A sludge bin slides in under a cart's shelf from the front, hanging by its rim. Something must stop it at the back, or it would slide through and drop. Design that stop. Datum: cart centre, at the underside of the shelf's rear rail.

- Stop the bin's rim at y = 196.9, measured to the back.
- The rim's rear edge is straight for 236 mm and lies 18 to 25 mm below the datum.
- The rail offers an underside 15 mm wide, from y = 183.1 to 198.1. It is flat for 12.6 mm, up to y = 195.7, where the rail's rear bend begins.
- The bin's runners take up the room beyond x = ±116.
- A full bin weighs 11 kg and may be pushed home with 100 N.
- Don't stand out behind the rail.
- Occasional splashes of alkaline cleaner.
- Quantity: 4,000 a year.

The rim needs only a flat face to run against, so the stop is a plain angle. A 15 mm flange covers the full width of the rail's underside for welding. A web hangs down flush with the rail's back, and its front face is at y = 196.9.

The web is 26 mm deep, because the rim's lower edge is 25 mm down and touches first. A web of less than 18 mm would miss the rim altogether.

At 120 mm long it fits between the runners with 56 mm to spare on each side. It also spreads the push: 100 N x 24 mm over 120 x 1.21² / 6 = 29 mm³ gives about 82 MPa at the bend, which DC01 bears.

The piece is laser cut from 1.21 mm sheet and bent once. There are no holes or notches, and only one is needed per cart, so it gets no die of its own. It is powder coated with the welded shelf.

CAD program (CadQuery, mm):

```python
"""Bin stop. The origin is at the rail's back, y = 198.1 from the cart's centre, level with the rail's underside."""

import cadquery as cq

GA18 = 1.21
RAIL_FLANGE = 15
RUNNER_H = 26
STOP_W = 120

flange = RAIL_FLANGE
web = RUNNER_H
length = STOP_W

result = (
    cq.Workplane("YZ")
    .polyline([(-flange, 0), (0, 0), (0, -web), (-GA18, -web), (-GA18, -GA18), (-flange, -GA18)])
    .close()
    .extrude(length / 2, both=True)
    # the inside radius is one thickness
    .edges(cq.selectors.NearestToPointSelector((0, -GA18, -GA18)))
    .fillet(GA18)
    .edges("|X and >Y and >Z")
    .fillet(2 * GA18)
)
```
